Branch wires in a 42-circuit panelboard return to common bars: two for neutral, one for earth. A single design must serve all three places.

- 21 separate terminals, each for one copper wire from 14 AWG (1.6 mm) to 4 AWG (5.9 mm stranded). Wires enter from the side; the installer tightens from the front.
- Datum: mid-length, on the underside. Fixing points lie 72 mm either way along the bar.
- Neutral places: one fixing point is a copper strap 19 mm wide with a 10-32 thread, the other a moulded boss for a 4.2 mm screw. End walls leave 186.3 mm.
- Earth place: both fixing points are steel pads 14 mm across with 10-32 threads.
- The 10-32 screws have washers 9 mm across.
- A neutral bar may carry 100 A to its strap.
- Make 12,000 a year.

Twenty-one terminals and two fixings have to share 186.3 mm. Twenty-three places at 8 mm pitch fit a bar 186 mm long, and the fixings take the places at ±72 mm. At that pitch a 9 mm washer still clears the next 6.35 mm terminal screw by 0.3 mm.

The bar is extruded aluminium, 11 x 15 mm, sawn, drilled, tapped and tinned. Aluminium costs less than copper, and there is enough section: beside a wire hole about 11 x 8.5 - 6.35 x 5.75 = 57 mm2 remains, so 100 A gives 1.75 A/mm2.

Each wire hole is 6.5 mm, for 4 AWG at 5.9 mm. It sits low, centred 6 mm up, which leaves 5.75 mm above it for a 1/4-28 thread, about six turns. The thread runs on past the hole's middle so that the screw can reach a thin 14 AWG wire on the floor. Plain 5.4 mm fixing holes pass either kind of screw.

The part in build123d (millimetres):

```python
"""Terminal bar."""

import math
from build123d import *

UNC_8 = (4.17, 0.794)
UNF_10 = (4.83, 0.794)
UNF_QUARTER = (6.35, 0.907)
UNF_HALF = (12.7, 1.27)
TAP_DRILLS, DRILL_POINT = {UNC_8: 3.4, UNF_10: 4.1, UNF_QUARTER: 5.5, UNF_HALF: 11.5}, 140
CLEAR_10 = 5.4
BOX_D = 146
TERMINAL_BAR, WAY, WAYS, WIRE_D, WIRE_Z = (11, 186, 15), 8, 23, 6.5, 6  # for 14 to 4 AWG
DRILL_OVER = 0.3  # the tap drill's point dimples the floor of a wire hole
WIRE_DRILL_END = WIRE_Z - WIRE_D / 2 - DRILL_OVER
WIRE_THREAD_END = WIRE_DRILL_END + 2.4
BAR_FIX = 9 * WAY
WAY_YS = [y for k in range(WAYS) if abs(y := (k - WAYS // 2) * WAY) != BAR_FIX]


def outline(points, r=0):
    with BuildSketch() as sketch:
        with BuildLine():
            Polyline(*points, close=True)
        make_face()
        if r:
            fillet(sketch.vertices(), r)
    return sketch.sketch


def discs(d, places):
    with BuildSketch() as sketch:
        with Locations(*places):
            Circle(d / 2)
    return sketch.sketch


def along_x(section, x0, x1, mode=Mode.ADD):
    extrude(Plane.YZ.offset(x0) * section, x1 - x0, dir=(1, 0, 0), mode=mode)


def along_z(sketch, z0, z1, mode=Mode.ADD):
    extrude(Plane.XY.offset(z0) * sketch, z1 - z0, dir=(0, 0, 1), mode=mode)


def pierce(sketch):
    along_z(sketch, -2 * BOX_D, 2 * BOX_D, Mode.SUBTRACT)


def binding_holes(thread, places, drill_end, thread_end, top):
    """Holes for wire binding screws, drilled until the point meets the wire hole's floor and tapped as far as a tap goes."""
    drill, major = TAP_DRILLS[thread] / 2, thread[0] / 2
    shoulder = drill_end + drill / math.tan(math.radians(DRILL_POINT / 2))
    with BuildPart() as hole:
        revolve(Plane.XZ * outline([(0, drill_end), (drill, shoulder), (drill, thread_end), (major, thread_end), (major, top), (0, top)]), Axis.Z)
    add([Pos(x, y) * hole.part for x, y in places], mode=Mode.SUBTRACT)


def make_terminal_bar():
    """21-way bar, twice for the neutral and once for earth. Origin: middle of its underside."""
    w, _, h = TERMINAL_BAR
    with BuildPart() as bar:
        Box(*TERMINAL_BAR, align=(Align.CENTER, Align.CENTER, Align.MIN))
        along_x(discs(WIRE_D, [(y, WIRE_Z) for y in WAY_YS]), -w, w, Mode.SUBTRACT)
        binding_holes(UNF_QUARTER, [(0, y) for y in WAY_YS], WIRE_DRILL_END, WIRE_THREAD_END, h)
        pierce(discs(CLEAR_10, [(0, BAR_FIX), (0, -BAR_FIX)]))
    return bar.part


result = make_terminal_bar()
```
